- 3,000 a year are needed, each bonded inside the soft neck of a vacuum suction cup. The part carries the cup's pull to a clamp ring.
- Datum: z = 0 is the top of the clamp's lower rib, which has a bore of 79 mm and is 2.6 mm thick at its nose. The rib's reach fades out over 8° at each end of the clamp's two halves.
- The rubber round the part: groove 80 mm across beside the rib; flange above it 82.5 mm across, up to z 2.5; central opening 30 mm; underside at z -10. Rubber must cover the part except at the air holes and in an air space on top of it, 42.5 to 67 mm across.
- A sealing land, 68 to 70.5 mm across, presses the rubber from above at z 1.9 and needs a flat backing.
- Eight mould pins of 6.5 mm on a 57 mm circle hold the part during casting. Air must later pass there.
- Load: 595 N downward onto the rib, and 902 N sideways that acts at z -24.
- Nothing may cut the rubber.

Metal has to reach over the clamp's rib, because a rubber flange alone would fold under 595 N. The washer therefore has a brim 81.7 mm across, 1.35 mm beyond the rib's bore. It starts 0.4 mm above the rib, which leaves a skin of rubber between them.

The brim is 1.2 mm thick. With 91% of the rib's circumference working, the load at the brim's root is 2.8 N/mm; at a lever of 3.85 mm this gives 45 MPa. The tilt from the sideways load brings it to about 115 MPa on one side, which aluminium 6061-T6 carries.

The body is a flat ring, 36 to 74 mm across and 4 mm thick. Its top backs the sealing land, and its outer edge leaves 3 mm of rubber in the groove for the rib to squeeze.

Eight 5 mm holes let the tips of the mould's pins through, while the 6.5 mm shoulders carry the washer. Afterwards they pass air.

It is turned and drilled. The brim's root has a 0.8 mm round and its edge 0.2 mm; tumbling removes the burrs.

CAD program (CadQuery, mm):

```python
"""Support washer: z = 0 is its underside, 4 mm below the top of the clamp's lower rib."""

import cadquery as cq

GROOVE_Z1 = 38
FLOOR_Z = 34
VENTS = 8
VENT_PCD = 57
WASHER_D, WASHER_BORE, WASHER_T = 74, 36, 4
BRIM_D, BRIM_BORE, BRIM_T = 81.7, 71.5, 1.2
BRIM_SKIN, BRIM_ROOT, BRIM_EDGE = 0.4, 0.8, 0.2  # the rubber under the brim, and the rounds at its root and its edge
WASHER_HOLE = 5
LEAD_IN = 0.5
BRIM_Z = GROOVE_Z1 + BRIM_SKIN - FLOOR_Z
BRIM_TOP = BRIM_Z + BRIM_T


def washer_section():
    """Half the section of the support washer: a flat ring with a raised brim."""
    corner = lambda radius, z: cq.selectors.NearestToPointSelector((radius, z, 0))
    return (
        cq.Sketch()
        .polygon([(WASHER_BORE / 2, 0), (WASHER_D / 2, 0), (WASHER_D / 2, BRIM_Z), (BRIM_D / 2, BRIM_Z), (BRIM_D / 2, BRIM_TOP),
                  (BRIM_BORE / 2, BRIM_TOP), (BRIM_BORE / 2, WASHER_T), (WASHER_BORE / 2, WASHER_T), (WASHER_BORE / 2, 0)])
        .vertices(corner(WASHER_D / 2, BRIM_Z)).fillet(BRIM_ROOT).reset()
        .vertices(corner(BRIM_BORE / 2, WASHER_T) + corner(BRIM_BORE / 2, BRIM_TOP)).fillet(LEAD_IN).reset()
        .vertices(corner(BRIM_D / 2, BRIM_Z) + corner(BRIM_D / 2, BRIM_TOP)).fillet(BRIM_EDGE).reset()
    )


section = washer_section()
washer = (
    cq.Workplane("XZ")
    .placeSketch(section)
    .revolve(360, (0, 0, 0), (0, 1, 0))
    .copyWorkplane(cq.Workplane("XY", origin=(0, 0, WASHER_T)))
    .polarArray(VENT_PCD / 2, 0, 360, VENTS)
    .hole(WASHER_HOLE)
)

result = washer
```
